In a toy robot's shoulders, hips and knees, a rotor clicks against this piece every 30°. 600,000 are needed a year.

Datum: the joint's axis, depth measured from the housing's outside; mm.
- Rotor: twelve radial teeth on a face at depth 4, 0.8 high, from radius 3.2 to 6.25. Half angle of a tooth 14.2° at its root, 1.6° at its tip. A 5.6 pilot runs on through.
- Spring: 8 outside diameter, 0.9 wire, pressing toward the rotor with 24 N at depth 6.3.
- Housing: bore for 13 diameter; two opposite slots 2.7 wide, out to radius 8.45, starting at radius 6.7. They allow 1.1 of travel inward.
- The piece must not turn in the housing while the joint holds up to 0.15 N m, and must slide back freely at each click.
- Thousands of clicks, no grease.

It rubs on plastic teeth, on a pilot and in its slots, all dry, so I choose acetal. At 600,000 a year it is injection moulded, and the shape is a flat disc that draws along its axis.

The disc is 13 across and 1.45 thick, with a 5.8 bore that slides on the pilot. Its twelve teeth copy the rotor's, turned by half a pitch. Tips stay 0.05 off the opposite roots, so the sloped flanks carry the load and push the ring back when the joint is forced.

Two keys, 2.5 wide and 16.6 over their ends, hold it in the housing. At 0.15 N m each takes about 10 N, some 4 MPa on the slot's side, low enough to slide. The back is plain, as a seat for the spring. One key also takes the gate, away from teeth and bore.

The part in CadQuery (millimetres):

```python
"""Ratchet ring."""

import math
import cadquery as cq

PLAY = 0.1
TEETH, TOOTH_H = 12, 0.8
TOOTH_ANGLES, TOOTH_RADII = (14.2, 1.6), (3.2, 6.25)    # half a tooth, at its root and at its tip
RATCHET_D = 13
RATCHET_PILOT_D = 5.6
ROOT_S = 4
RING_S = 6.3
KEY_R = 8.3
KEY_W = 2.5


def teeth(root, way, phase=0):
    half_root, half_tip = (math.tan(math.radians(a)) for a in TOOTH_ANGLES)
    tip = root + way * TOOTH_H
    sections = [
        cq.Wire.makePolygon(
            [
                cq.Vector(r, -r * half_root, root),
                cq.Vector(r, r * half_root, root),
                cq.Vector(r, r * half_tip, tip),
                cq.Vector(r, -r * half_tip, tip),
            ],
            close=True,
        )
        for r in TOOTH_RADII
    ]
    tooth = cq.Solid.makeLoft(sections, True)
    return cq.Workplane("XY").newObject(
        [
            tooth.rotate(cq.Vector(0, 0, 0), cq.Vector(0, 0, 1), phase + 360 * k / TEETH)
            for k in range(TEETH)
        ]
    )


def make_ratchet_ring():
    face = ROOT_S + TOOTH_H + 0.05
    thickness = RING_S - face
    key = cq.Workplane("XY", origin=(0, 0, face)).rect(2 * KEY_R, KEY_W).extrude(thickness)
    pilot = cq.Workplane("XY", origin=(0, 0, face)).circle(RATCHET_PILOT_D / 2 + PLAY).extrude(thickness)
    return (
        cq.Workplane("XY", origin=(0, 0, face))
        .circle(RATCHET_D / 2)
        .extrude(thickness)
        .union(key)
        .cut(pilot)
        .union(teeth(face, -1, 180 / TEETH))
    )


result = make_ratchet_ring()
```
